- Holds a small servo motor in a robot arm and lets its toothed belt be tensioned by 2 mm either way. The same plate serves two joints: 200 a year.
- Datum: the motor's axis at mid-travel, x along the belt.
- Motor: 60 mm square flange, 7 mm thick; pilot 50 mm, 3 mm high; four M5 × 12 screws from the motor's side, on a 70 mm circle at 45°. The belt pulley is 42 mm across.
- The arm's casting has M4 threads at x ±14.5, y ±37.5, round a window that the motor hangs through. One window has a foam seal, 74 × 68 mm outside, that must stay covered over the whole travel.
- Room: 42.5 mm along x on the far side from the belt, 89 mm across, with the far corners cut 15 × 11.5 mm.
- Belt pull on the shaft: up to 180 N.

The plate has to slide, clamp and seal at once. Along the belt it is 80 mm long: shifted by 2 mm it still reaches 38 mm to the short side, past the seal's edge at 37 mm, and 42 mm to the other, inside the 42.5 mm allowed. Across, 86 mm leaves 3.25 mm of metal outside the slots. The corners are cut by 16 mm to clear the pocket's.

Four slots, 4.5 mm wide with 4 mm between end centres, give the travel. Friction holds the setting: four M4 at about 3 kN each and a friction of 0.15 resist 1.8 kN, ten times the belt's pull. Each screw needs a 9 mm washer for that: its bare 7 mm head would bear on only 9 mm² beside the slot, at about 320 MPa, and sink into the aluminium. The washer covers the whole slot and bears on 30 mm², which brings this down to 100 MPa.

At 6 mm thick, the M5 threads take the 5 mm of screw left beyond the motor's flange, and their tips don't stick out on the belt side. The 50.3 mm hole centres the motor's pilot and passes the pulley.

6061 keeps weight off the arm. The plate is laser-cut, drilled and tapped in a jig, tumbled and anodised.

The model, in build123d:

```python
"""Motor plate."""

import math
from collections import namedtuple
from build123d import *

HERE = Location()
UP = (0, 0, 1)
DOWN = (0, 0, -1)
LEAD_IN = 0.5
Metric = namedtuple("Metric", "pitch clearance counterbore head key")
METRIC = {
    3: Metric(0.5, 3.4, 6.5, 5.5, 2.5), 4: Metric(0.7, 4.5, 8, 7, 3), 5: Metric(0.8, 5.5, 10, 8.5, 4), 6: Metric(1, 6.6, 11, 10, 5),
    8: Metric(1.25, 9, 15, 13, 6), 10: Metric(1.5, 11, 18, 16, 8), 12: Metric(1.75, 13.5, 20, 18, 10), 16: Metric(2, 17.5, 26, 24, 14),
    20: Metric(2.5, 22, 33, 30, 17), 22: Metric(1.5, 23, 30, 26, 0), 25: Metric(1.5, 26, 36, 33, 0),  # 22 and 25: fine threads of sockets and glands
}
Holes = namedtuple("Holes", "kind way points d depth through above screw cored", defaults=(True, 0, 0, 0))


def clear(way, points, screw, depth, sunk=0):
    """Clearance holes. The points are where the screws' heads bear."""
    return Holes("drill", way, points, METRIC[screw].clearance, depth, True, sunk, screw)


def tapped(way, points, screw, depth, through=False):
    return Holes("tap", way, points, screw, depth, through, 0, screw)


def ring(count, circle, z=0, start=0):
    turns = [math.radians(start + 360 * k / count) for k in range(count)]
    return [(circle / 2 * math.cos(t), circle / 2 * math.sin(t), z) for t in turns]


def grid(xs, ys, z=0):
    return [(x, y, z) for x in xs for y in ys]


def both(v):
    return (-v, v)


def lathed(profile, at=HERE):
    """The solid that a closed outline of (radius, z) sweeps about Z."""
    return at * Solid.revolve(Face(Wire.make_polygon([(r, 0, z) for r, z in profile])), 360, Axis.Z)


def outline(points, radius=0):
    """A flat face from its corners, which may be rounded."""
    area = sum(a[0] * b[1] - b[0] * a[1] for a, b in zip(points, [*points[1:], points[0]]))
    face = Face(Wire.make_polygon(points if area > 0 else points[::-1]))
    return face.fillet_2d(radius, face.vertices()) if radius else face


def octagon(w, h, corner, radius=0):
    x, y = w / 2, h / 2
    return outline([(x, corner - y), (x, y - corner), (x - corner, y), (corner - x, y), (-x, y - corner), (-x, corner - y), (corner - x, -y), (x - corner, -y)], radius)


def hole_profile(h):
    r, over = h.d / 2, 0.01
    if h.kind == "recess":
        return [(0, 0), (r, 0), (r, h.above), (0, h.above)]
    mouth = [(0, over), (r, over)]
    if h.kind == "seat":
        mouth = [(0, over), (r + LEAD_IN + over, over), (r, -LEAD_IN)]
    elif h.above:
        mouth = [(0, h.above + over), (METRIC[h.screw].counterbore / 2, h.above + over), (METRIC[h.screw].counterbore / 2, 0), (r, 0)]
    if h.through or h.kind == "seat":
        return [*mouth, (r, -h.depth - over * h.through), (0, -h.depth - over * h.through)]
    if h.kind == "drill":
        return [*mouth, (r, -h.depth), (0, -h.depth - 0.182 * h.d)]
    core, deep = pilot_hole(h)
    return [*mouth, (r, -h.depth), (core / 2, -h.depth), (core / 2, -deep), (0, -deep - 0.182 * core)]


def pilot_hole(h):
    """Diameter and depth of the hole that a tap or reamer follows."""
    if h.kind == "ream":
        return round(h.d - 0.2, 1), h.depth + 1.5
    pitch = METRIC[h.screw].pitch
    return round(h.d - pitch + 0.001, 1), h.depth + 3 * pitch


def drill(*patterns):
    for h in patterns:
        cutter = lathed(hole_profile(h))
        add([Plane(p, z_dir=h.way).location * cutter for p in h.points], mode=Mode.SUBTRACT)


Motor = namedtuple("Motor", "frame flange circle screw pilot spigot shaft reach key stack brake cap")
WRIST_MOTOR = Motor(60, 7, 70, 5, 50, 3, 14, 30, 5, 72, 26, 20)


def motor_screws(m, z=None):
    return clear(DOWN, ring(4, m.circle, -m.flange if z is None else z, 45), m.screw, m.flange)


MOTOR_PLATE = (80, 86, 6)
BELT_TAKE_UP = 4
MOTOR_PLATE_BOLTS = grid(both(14.5), both(37.5))
MOTOR_PLATE_HOLES = [tapped(UP, motor_screws(WRIST_MOTOR, MOTOR_PLATE[2]).points, 5, MOTOR_PLATE[2], True)]

with BuildPart() as plate:
    with BuildSketch():
        add(octagon(MOTOR_PLATE[0], MOTOR_PLATE[1], 16))
        Circle(WRIST_MOTOR.pilot / 2 + 0.15, mode=Mode.SUBTRACT)
        with Locations(*MOTOR_PLATE_BOLTS):
            SlotCenterToCenter(BELT_TAKE_UP, 4.5, mode=Mode.SUBTRACT)
    extrude(amount=MOTOR_PLATE[2])
    drill(*MOTOR_PLATE_HOLES)

result = plate.part
```
